The carriage of a linear axis runs on two steel rods in dusty halls. At each of its ends the rods must be wiped and oiled; 600 parts a year.

Sizes are from the carriage's centreline and down from its top.
- Rods: Ø10, at ±61, 43 down. They stand out of ribs whose outer faces are at ±62.5 and tops 32 down.
- The rollers touch each rod on two lines, 30° above and below its outermost point.
- Oil comes from one mouth only, Ø3, at +79, 22 down, by hand gun.
- Between the ribs runs a rack, its top 25 down; keep clear of it.
- Space: a pocket 4 mm deep in the carriage's end, milled to the part's outline and closed by the end cover.
- Cover screws, M4, at ±91, 44.5 down.

Felt wipes, stores oil and gives it off slowly, so one piece can do all three jobs. It is die cut from 4 mm strip, which fills the space behind the cover.

Each rod gets a pad 20 mm high, from 64 to 83 mm off the centreline. That leaves 1.5 mm to the rib and stays inside the cover screws. The notch for the rod has a radius of 4.7 mm against the rod's 5, so the felt presses on it. It reaches about 50° above and below the outermost point, which covers both lines where the rollers run.

Only one side has an oil mouth. A bridge 8 mm high therefore joins the pads, 10 to 18 mm below the top and well above the rack. It soaks up the oil and carries it to the other rod. The mouth opens into the upright arm on its side.

The model, in CadQuery:

```python
"""Wiper. It lies flat: x runs across from the carriage's centreline, y up from the carriage's top."""

import cadquery as cq

RIB_OUT = 62.5
ROD_D = 10
ROD_Y = 61
ROD_Z = 96
CARRIAGE_TOP = 139
ROD_DEPTH = CARRIAGE_TOP - ROD_Z
COVER_GAP = 1.5
WIPER_T, WIPER_H, WIPER_OUT, WIPER_R, WIPER_INSIDE_R, WIPER_PRESS = 4, 20, 83, 5, 2, 0.3
WICK_W, WICK_DEPTH = 8, 10  # the felt's bridge holds the oil and carries it to both rods


def wiper_outline(pad_front):
    """As (across, up): a pad at each rod, with the front given, and the bridge over the ribs and the rack."""
    top, inner = WIPER_H / 2 - ROD_DEPTH, WIPER_OUT - WICK_W
    half = [(inner, -WICK_DEPTH - WICK_W), (inner, top), (pad_front, top), (pad_front, top - WIPER_H),
            (WIPER_OUT, top - WIPER_H), (WIPER_OUT, -WICK_DEPTH)]
    return half + [(-x, y) for x, y in half[::-1]]


wiper = (
    cq.Workplane("XY")
    .polyline(wiper_outline(RIB_OUT + COVER_GAP))
    .close()
    .extrude(WIPER_T)
    .edges("|Z")
    .filter(lambda e: abs(abs(e.Center().x) - (WIPER_OUT - WICK_W)) < 0.01)
    .fillet(WIPER_INSIDE_R)
    .edges("|Z and (<X or >X)")
    .fillet(WIPER_R)
)

# The notches are smaller than the rods, so that the felt presses on them.
notches = (
    cq.Workplane("XY")
    .pushPoints([(-ROD_Y, -ROD_DEPTH), (ROD_Y, -ROD_DEPTH)])
    .circle(ROD_D / 2 - WIPER_PRESS)
    .extrude(WIPER_T)
)

result = wiper.cut(notches)
```
